Design the top plate of the steel column that carries a robot arm; 200 a year. The column below is a square tube, 180 mm outside with 6 mm walls, and the plate is welded to it. On top sits the arm's mounting plate. It is held by four M12 screws on a 152 mm square about the arm's axis, which reach 23 mm below the joint face, and placed by two Ø8 pins at 76 mm to either side of the axis, which reach 10 mm below it. A sheet-metal roof lies flush with the joint face and leaves a 196 mm square opening round the plate, sealed by a foam strip against the plate's edge. The arm tilts the joint with up to 1,400 N m in any direction.

The worst tilt runs along the square's diagonal, where one screw takes it: 1400 / (0.152 × √2) = 6.5 kN. That calls for deep threads in a plate that hardly bends.

I take 20 mm S235, which welds to the tube and gives each M12 screw 20 mm of thread. The screw centres lie 8 mm inside the tube's inner face, so the pull goes almost straight into the walls. The 3 mm of screw that comes through ends inside the tube.

The plate is 194 mm square. That leaves 1 mm to the roof all round, and a 7 mm ledge outside the tube for the weld. Corners have a 10 mm radius, so the foam strip can follow them.

The blank is laser-cut. The threads and the two pin holes are finished in a jig, since a cut edge is too rough for either. The pin holes are Ø7.98, a press fit that keeps the pins in this plate when the arm comes off. The outline is broken by 0.3 mm.

CAD program (FreeCAD, mm):

```python
"""Pedestal head: the column's top plate. z = 0 is its underside, on the tube; the joint face is z = 20."""

import FreeCAD as App
import Part
from FreeCAD import Vector

EDGE_BREAK = 0.3  # on the laser-cut and sawn edges that a hand meets
SNUG = 0.02
PLATE_T = 20
ARM_PLATE = 184
ARM_BOLT_PITCH = 152
BASE_PIN = (8, 20)
PLATE_PINS = [(0, -76), (0, 76)]


def square_of(width, height=None):
    return [(x * width / 2, y * (height or width) / 2) for x in (-1, 1) for y in (-1, 1)]


def deburr(part, thickness, edge):
    """Breaks a sheet's outline on both faces. Round holes stay as cut."""
    cuts = [e for e in part.Edges if abs(e.CenterOfMass.z - thickness / 2) > 0.01]
    outline = [e for e in cuts if len(e.Vertexes) == 2]
    return part.makeChamfer(edge, outline)


def plate(length, width, thickness, holes, radius, edge):
    """A flat plate about the origin, on z = 0, with holes (x, y, diameter)."""
    part = Part.makeBox(length, width, thickness, Vector(-length / 2, -width / 2, 0))
    corners = [e for e in part.Edges if abs(e.CenterOfMass.z - thickness / 2) < 0.01]
    part = part.makeFillet(radius, corners)
    part = part.cut([Part.makeCylinder(d / 2, thickness + 2, Vector(x, y, -1)) for x, y, d in holes])
    return deburr(part, thickness, edge)


edge = EDGE_BREAK

holes = [(x, y, 12) for x, y in square_of(ARM_BOLT_PITCH)] + [(x, y, BASE_PIN[0] - SNUG) for x, y in PLATE_PINS]

result = plate(ARM_PLATE + 10, ARM_PLATE + 10, PLATE_T, holes, 10, edge)
Part.show(result)
```
